Closing the far end of a worm's bore in a robot's steering head is this part's job. The bore is 16 mm and opens in a flat face 30 mm high and about 43 mm wide, with its axis 15 mm from three of the edges. The face has four M2.5 threads, 7 mm deep, at ±11.5 mm from that axis. An 8 × 16 × 5 ball bearing ends flush with that face, as does the worm's 8 mm shaft. The cover must hold the bearing's outer ring against a thrust of up to 330 N, without touching anything that turns, and keep the grease in. It is taken off to service the bearing. Nothing stands close outside it. Eight a year.

The bearing ends flush, so a flat plate holds it without a spigot. Only the middle has to give way: a relief 11.6 mm across and 1 mm deep clears the shaft and the inner ring. The land left between 11.6 and 16 mm bears on the outer ring, whose flat face runs only from about 14 to 15.6 mm. With 330 N on about 37 mm², the pressure is 9 MPa, which 6061 bears easily.

The plate is 6061, 30 mm square and 5 mm thick. Counterbores of 2.7 mm sink the M2.5 heads and leave 2.3 mm under them, enough for 83 N a screw. An 8 mm screw then reaches 5.7 mm into the head, short of the thread's end.

There is no hole through the middle, so the grease stays in. It is milled in two set-ups, one for each face, and the corners are rounded by 3 mm.

The part in FreeCAD (millimetres):

```python
"""Worm cover."""

import FreeCAD as App
import Part
from FreeCAD import Vector

CLEAR = {2: 2.4, 2.5: 2.9, 3: 3.4, 4: 4.5, 5: 5.5}
COUNTERBORE = {2: 4.3, 2.5: 5, 3: 6, 4: 7.5, 5: 9}


def corners(x, y):
    return [(x, y), (-x, y), (-x, -y), (x, -y)]


PLATE = 30
PLATE_R = 3
COVER_T = 5
PLATE_SCREWS = corners(11.5, 11.5)
STEER_RELIEF_D = 11.6


def plate_holes(thickness):
    """The four corner screws of a motor plate or cover, from its outer face at z = 0."""
    holes = []
    for x, y in PLATE_SCREWS:
        holes.append(Part.makeCylinder(CLEAR[2.5] / 2, thickness, Vector(x, y, 0)))
        holes.append(Part.makeCylinder(COUNTERBORE[2.5] / 2, 2.7, Vector(x, y, 0)))
    return holes


COVER_RELIEF = Part.makeCylinder(STEER_RELIEF_D / 2, 1, Vector(0, 0, COVER_T - 1))
thickness = COVER_T
inner_holes = [COVER_RELIEF]

plate = Part.makeBox(PLATE, PLATE, thickness, Vector(-PLATE / 2, -PLATE / 2, 0))
upright_edges = [e for e in plate.Edges if e.BoundBox.ZLength > thickness / 2]
plate = plate.makeFillet(PLATE_R, upright_edges)
for hole in (*plate_holes(thickness), *inner_holes):
    plate = plate.cut(hole)

result = plate
Part.show(result)
```
